The outdoor control box of a cleaning robot is a folded shell of 1 mm steel, open at the front and at both ends. This piece closes its right end to IP65. The shell is 233 mm high inside and 147.5 mm deep, has inside bend radii of 1 mm, and carries 15 mm lips along the top and bottom of its front opening. The door's gasket is 8 mm wide, its outer edge 1 mm in from the box's edge, and needs a continuous rim. From the underside of the floor and the back face, an M20 cable gland sits 25.5 mm up and 86 mm forward. An M4 stud for a door stay sits 207.5 mm up and 40 mm forward, pulled by about 16 N. Yearly need: 200.

To seal for good, the wall is welded into the shell all round, so it is the same 1 mm DC01. It is laser-cut with one bend and powder coated together with the box, which covers the seams too.

The panel is 233 mm high and fits between floor and top without a gap. Its rear corners have a 1 mm radius to follow the shell's bends.

At the front a 15 mm lip turns inward, level with the shell's own lips, and completes the rim for the gasket. It is 204 mm long and stops 0.5 mm short of the lips above and below. Reliefs at its ends let it bend cleanly, and welding closes them.

A 20.4 mm hole takes the gland and a 4 mm hole the stud. The stay's 16 N is small for the sheet, so there is no reinforcement.

CAD program (FreeCAD, mm):

```python
"""Box right end, drawn where it sits in the box.

The origin is on the box's back face, at the middle of its length and height, 117.5 above the underside of the floor. +Y is up, and the front opening looks along +Z.
"""

import math
import FreeCAD as App
import Part
from FreeCAD import Vector

STUD_D = 4
RELIEF = 0.5  # how far a relief reaches past a bend
BOX_L = 860
BOX_H = 235
BOX_D = 147.5
BOX_T = 1
BOX_LIP = 15
GLAND_D = 20
BOX_GLAND = (-92, 86)
BOX_STUD = (90, 40)
X = Vector(1, 0, 0)


def bent_lip(t, x, root, lip):
    """The bent sheet of the lip. Its inside radius is t."""
    def point(u, v):
        return Vector(u, -lip, v)

    u, v = x - 2 * t, BOX_D - 2 * t  # centre of the bend
    k = math.sqrt(0.5)
    outer = Part.Arc(point(x, v), point(u + 2 * t * k, v + 2 * t * k), point(u, BOX_D))
    inner = Part.Arc(point(u, BOX_D - t), point(u + t * k, v + t * k), point(x - t, v))
    edges = [
        Part.LineSegment(point(x, root), point(x, v)).toShape(),
        outer.toShape(),
        Part.LineSegment(point(u, BOX_D), point(x - BOX_LIP, BOX_D)).toShape(),
        Part.LineSegment(point(x - BOX_LIP, BOX_D), point(x - BOX_LIP, BOX_D - t)).toShape(),
        Part.LineSegment(point(x - BOX_LIP, BOX_D - t), point(u, BOX_D - t)).toShape(),
        inner.toShape(),
        Part.LineSegment(point(x - t, v), point(x - t, root)).toShape(),
        Part.LineSegment(point(x - t, root), point(x, root)).toShape(),
    ]
    return Part.Face(Part.Wire(edges)).extrude(Vector(0, 2 * lip, 0))


def box_end():
    """An end wall with its lip. It is welded in all round, reliefs too; the beads aren't drawn."""
    t, x, half, lip = BOX_T, BOX_L / 2, BOX_H / 2 - BOX_T, BOX_H / 2 - BOX_LIP - RELIEF
    root = BOX_D - 2 * t - RELIEF
    wall = Part.makeBox(t, 2 * half, BOX_D - 2 * t, Vector(x - t, -half, t))
    wall = wall.makeFillet(t, [e for e in wall.Edges if e.Length < 2 * t])
    wall = wall.cut(Part.makeBox(t, 2 * (lip + t), BOX_D - root, Vector(x - t, -lip - t, root)))
    wall = wall.fuse(bent_lip(t, x, root, lip)).removeSplitter()
    return wall.cut(Part.makeCylinder(STUD_D / 2, t, Vector(x - t, *BOX_STUD), X))


end = box_end()
end = end.cut(Part.makeCylinder((GLAND_D + 0.4) / 2, BOX_L / 2, Vector(0, *BOX_GLAND), X))

result = end
Part.show(result)
```
